A sheet steel pocket on the side of a machine is open at top and bottom, and it needs a floor. It keeps a 150 g locking pin and a few hand tools, 3 kg at most.

Take x along the machine, y outward as negative, z from the machine's foot. Between its side walls the pocket is clear from x 63.5 to 300.5. The inside of its front is at y −238.5 and the machine's cover at y −130. The walls run from z 525 to 902. The heads of the pocket's lowest fixing screws, 9.5 mm across, are at z 570 and must stay reachable above the floor. Loose weights lie underneath, up to z 475. The floor is to be fixed for good before painting. We build 60 machines a year.

With 3 kg to carry, stiffness is no issue; the floor mainly needs something to be fixed by. I bend a strip of 1.5 mm DC01 into a shallow bridge: a flat top with a tab turned down at each end. It is laser cut and takes two bends.

The tabs' outer faces are 237 mm apart and lie against the pocket's side walls. The top is at z 545, about 20 mm below the screw heads, so a driver still gets in. The tabs overlap the walls from z 525 to the start of the bend at 541.5. That gives 16.5 mm of flat sheet for spot welds, and no screw ends stand inside the pocket.

The tabs end at z 494, 19 mm above the loose weights, and each has two 5 mm holes. The floor is 100 mm deep, leaving 3.5 mm at the front and 5 mm at the back. The 12 mm locking pin cannot fall through, but a hex key less than 5 mm thick can slip down at the back, and one less than 3.5 mm thick at the front, so the floor as drawn does not keep all hand tools. It must run from y −236.5 to −133.5, just clear of the bends in the pocket's corners, and between its own two bends the flat top must reach on to y −132. That leaves 2 mm at the front and at the back, too little for a 2.5 mm key. The edges are broken by 0.25 mm.

The model, in FreeCAD:

```python
"""Pocket floor."""

import FreeCAD as App
import Part
from FreeCAD import Vector

THIN, THIN_R = 1.5, 2                   # sheet thickness and inside bend radius
EDGE_BREAK = 0.25                       # brushed onto the outline of blanks that are too large to tumble
POCKET_X0 = 62
POCKET_X1 = 302
FLOOR_Z, FLOOR_TAB, FLOOR_Y = 545, 494, (-235, -135)
X = Vector(1, 0, 0)


def rounded_block(x0, x1, top, r):
    """A block from the tab ends up to top, its two upper edges along y rounded."""
    block = Part.makeBox(x1 - x0, FLOOR_Y[1] - FLOOR_Y[0], top - FLOOR_TAB, Vector(x0, FLOOR_Y[0], FLOOR_TAB))
    bends = [e for e in block.Edges if e.BoundBox.YLength > 1 and e.CenterOfMass.z > top - 0.01]
    return block.makeFillet(r, bends)


x0, x1 = POCKET_X0 + THIN, POCKET_X1 - THIN
piece = rounded_block(x0, x1, FLOOR_Z, THIN_R + THIN).cut(
    rounded_block(x0 + THIN, x1 - THIN, FLOOR_Z - THIN, THIN_R))

# The edges at which two faces meet at an angle: both end outlines and the tab ends
creases = [e for e in piece.Edges if e.BoundBox.YLength < 1 or e.CenterOfMass.z < FLOOR_TAB + 0.01]
piece = piece.makeChamfer(EDGE_BREAK, creases)

# Each drill passes through both tabs
holes = [Part.makeCylinder(5 / 2, x1 - x0, Vector(x0, y, FLOOR_TAB + 14), X)
         for y in (FLOOR_Y[0] + 10, FLOOR_Y[1] - 10)]
result = piece.cut(holes)
Part.show(result)
```
